A wheel motor and its brake stick out of the open end of an aluminium can and must be shut in against mud and water. From the can's mouth, which is 53 mm inside and 58 outside, the motor's 52 mm body ends 7 mm inside. A 45 mm part reaches 9 mm out and the 38 mm brake 18 mm. A cover stands 21.5 mm out; it is screwed on, and comes off before the lid. The 4.5 mm cable leaves upward, 14 mm from the mouth, through a grommet for an 8 mm hole in a 2.5 mm wall. There is no load beyond splashes and handling, but the lid must come off for service. At four per robot, 160 are made a year.

There are 3.5 mm between the brake's end and the cover, and the lid's back has to fit there. I make it 2 mm thick, which leaves 1 mm to the brake and 0.5 mm to the cover. No screw head would fit behind it, so the lid is held by a press fit.

Acetal suits that. It gives a little, holds a turned size and doesn't rust into the can. The spigot is 53.08 mm in a 53 mm bore and 6.5 mm long, so it stops 0.5 mm short of the motor's body. A 50.6 mm groove holds a 50 × 1.5 O-ring, squeezed from 1.5 to 1.2 mm. The seal doesn't depend on the press fit. That is as well, because acetal shrinks more than aluminium: about 17 K below the temperature at which the lid was fitted, the 0.08 mm of press is gone. The O-ring's grip and the cover then keep the lid in. It can back out by only 0.5 mm, and the ring stays in the bore.

Outside, a 57 mm collar lands on the can's mouth and sets the depth. The 52 mm wall beyond it gives a grip to twist the lid off. The wall is 3 mm, with a 46 mm bore around the 45 mm motor. The cable's hole sits beside the narrower brake, where there is room for the lead. A 13 mm spot face gives the grommet a flat seat.

The model, in CadQuery:

```python
"""Motor lid. It shuts motor and brake into the can, on an O-ring; a cover stands close behind it.
Drawn on the can's axis: z points out of the can, whose mouth lies at z = 51, and -y is up."""

import cadquery as cq

GROMMETS = {"Lid grommet": (4.5, 8, 2.5)}  # bore, hole, wall
CARRIER_Y = 47
CAN_D = 58
CAN_BORE = 53
CAN_MOUTH, LID_D, LID_BORE, LID_END, LID_LEAD = CARRIER_Y + 4, 52, 46, 72, 65
LID_GROOVE, LID_FLAT = (50.6, 47, 49), (13, 25.2)  # for an O-ring 50 x 1.5; the grommet's spot face and how far it lies from the axis

LID_FIT, LID_FOOT = CAN_BORE + 0.08, CAN_MOUTH - 6.5

# The half section (radius, z), chamfers included
MOTOR_LID = [
    (LID_BORE / 2, LID_FOOT + 0.5),
    (LID_BORE / 2 + 0.5, LID_FOOT),
    (LID_FIT / 2 - 0.6, LID_FOOT),
    (LID_FIT / 2, LID_FOOT + 0.6),
    (LID_FIT / 2, LID_GROOVE[1]),
    (LID_GROOVE[0] / 2, LID_GROOVE[1]),
    (LID_GROOVE[0] / 2, LID_GROOVE[2]),
    (LID_FIT / 2, LID_GROOVE[2]),
    (LID_FIT / 2, CAN_MOUTH),
    ((CAN_D - 1) / 2, CAN_MOUTH),
    ((CAN_D - 1) / 2, CAN_MOUTH + 1.5),
    ((CAN_D - 1) / 2 - 0.5, CAN_MOUTH + 2),
    (LID_D / 2, CAN_MOUTH + 2),
    (LID_D / 2, LID_END - 0.5),
    (LID_D / 2 - 0.5, LID_END),
    (0, LID_END),
    (0, LID_END - 2),
    (LID_BORE / 2, LID_END - 2),
]

lid = cq.Workplane("XZ").polyline(MOTOR_LID).close().revolve(360, (0, 0), (0, 1))

# The lead's hole and the grommet's spot face
hole = cq.Workplane("XZ", origin=(0, 0, LID_LEAD)).circle(GROMMETS["Lid grommet"][1] / 2).extrude(LID_D)
flat = cq.Workplane("XZ", origin=(0, -LID_FLAT[1], LID_LEAD)).circle(LID_FLAT[0] / 2).extrude(LID_D - LID_FLAT[1])

result = lid.cut(hole).cut(flat)
```
